The moving plate of a torch lifter. Datum: vertical middle line; height 0 at the middle of the torch float's guide blocks.

Behind it:
- four guide blocks, centres at ±62 mm and heights 25 and 165; each takes M8 at 45 (upright) x 57 mm, threads 12 mm deep
- a ball nut's housing: M6 at ±17 mm, heights 138 and 160; its grease nipple is at height 195

In front:
- two miniature rails at ±45 mm: M3 at heights -37, 3 and 43
- the float, which passes 1.5 mm off the plate
- a sensor bracket: M4 at 47 and 77 mm, height 142
- points for a second tool: M6 at ±125 mm, heights -60, 110 and 190

On the edge, 165 mm to one side: an arm for the torch's hoses, M6 at heights 180 and 212.

Thrust from the nut is 680 N, 2 kN at peak. Travel 250 mm. 40 a year.

With a float passing 1.5 mm in front, no screw head may stand proud. That settles the thickness. An M8 head is 8 mm high and needs metal under it; 15 mm of plate leaves 5.5 mm under the head and sinks it by 1.5 mm. The M6 heads keep 8 mm and sink by 1 mm.

The plate is lifted all day, so it is 6061, milled on a vacuum plate that leaves the whole outline free for the cutter. It is 330 mm wide, because the hose arm sits on its edge, and 338 mm high, from -103 to 235, which takes in the lowest tool points. The edge is thick enough for M6 threads, 15 mm deep, tapped in a jig.

The M3 threads for the miniature rails are blind. An 18 mm hole in front of the nut's nipple lets a grease gun in, so the lifter needn't be stripped for service.

The part in CadQuery (millimetres):

```python
"""Slide plate. z is the brief's height plus 160; y = 0 is the middle line.
The front lies at x = -65 and looks to -x; the hose arm's edge is at y = -165."""

import math
import cadquery as cq


def spots(xs, ys):
    """A grid of places on a face."""
    return [(x, y) for x in xs for y in ys]


def row(count, pitch, middle=0):
    return [middle + (k - (count - 1) / 2) * pitch for k in range(count)]


def within(centres, places):
    return [(cx + x, cy + y) for cx, cy in centres for x, y in places]


PITCH = {3: 0.5, 4: 0.7, 5: 0.8, 6: 1, 8: 1.25, 10: 1.5, 12: 1.75, 16: 2, 24: 3}
CLEAR = {3: 3.4, 4: 4.5, 5: 5.5, 6: 6.6, 8: 9, 10: 11, 12: 13.5, 16: 17.5, 24: 26}
CAP_HEAD = {3: 5.5, 4: 7, 5: 8.5, 6: 10, 8: 13, 10: 16, 12: 18, 16: 24}
# Places on the front of the slide are (z, y)
FLANGE_H = 36
FLANGE_HOLES = spots(row(2, 45), row(2, 57))  # flange block 25
MINI_RAIL_HOLES = spots(row(3, 40), [0])
CARRIAGE_Z = (-110, 390)
CARRIAGE_BACK = 14
BLOCK_GRIP = 5.5
Z_RAILS = spots([sum(CARRIAGE_Z) / 2], row(2, 124))
Z_BLOCKS = within(Z_RAILS, [(45, 0), (185, 0)])
SLIDE_W, SLIDE_T, SLIDE_Z = 330, 15, (57, 395)
SLIDE_BACK = -CARRIAGE_BACK - FLANGE_H
SLIDE_FRONT = SLIDE_BACK - SLIDE_T
TOOL_HOLES = spots((100, 270, 350), row(2, 250))  # for a second tool
NUT_Z = 350
NUT_FLANGE = 10
NUT_HOUSING_HOLES = spots(row(2, 22, NUT_Z - 41), row(2, 34))
GREASE_HOLE, GREASE_HOLE_D = (NUT_Z + NUT_FLANGE / 2, 0), 18  # for the grease gun
FLOAT_H = 200
FLOAT_Z = 160
FLOAT_LIFT = 6
MINI_RAILS = spots([FLOAT_Z + FLOAT_LIFT / 2], row(2, 90))
SENSOR_BRACKET_AT = (FLOAT_Z + FLOAT_H / 2 + 20, 62)
SENSOR_BRACKET_HOLES = spots([22], row(2, 30))
NUT_HOUSING_GRIP = 8
ARM_AT = (SLIDE_BACK - SLIDE_T / 2, -SLIDE_W / 2, 360)
ARM_HOLES = spots([0], (-20, 12))


def tap(part, at, d, depth):
    """Blind threads; the core hole runs three pitches deeper."""
    core = round(d - PITCH[d] + 0.01, 1)
    return (
        part.pushPoints(at).hole(core, depth + 3 * PITCH[d])
        .pushPoints(at).hole(d, depth)
    )


def counterbore(d):
    return math.ceil(CAP_HEAD[d] + 0.5)


def screw_holes(part, at, d, thickness, grip):
    """Clearance holes through a wall, counterbored down to grip."""
    return part.pushPoints(at).cboreHole(CLEAR[d], counterbore(d), thickness - grip)


part = (
    cq.Workplane("ZY", origin=(SLIDE_FRONT, 0, 0))
    .moveTo(sum(SLIDE_Z) / 2, 0)
    .rect(SLIDE_Z[1] - SLIDE_Z[0], SLIDE_W)
    .extrude(-SLIDE_T)
)
part = screw_holes(part, within(Z_BLOCKS, FLANGE_HOLES), 8, SLIDE_T, BLOCK_GRIP)  # flange block 25 table
part = screw_holes(part, NUT_HOUSING_HOLES, 6, SLIDE_T, NUT_HOUSING_GRIP)
part = tap(part, within(MINI_RAILS, MINI_RAIL_HOLES), 3, 8)
part = part.pushPoints(within([SENSOR_BRACKET_AT], SENSOR_BRACKET_HOLES)).hole(4)
part = part.pushPoints(TOOL_HOLES).hole(6)
part = part.pushPoints([GREASE_HOLE]).hole(GREASE_HOLE_D)
part = tap(part.copyWorkplane(cq.Workplane("XZ", origin=ARM_AT)), ARM_HOLES, 6, 15)

result = part
```
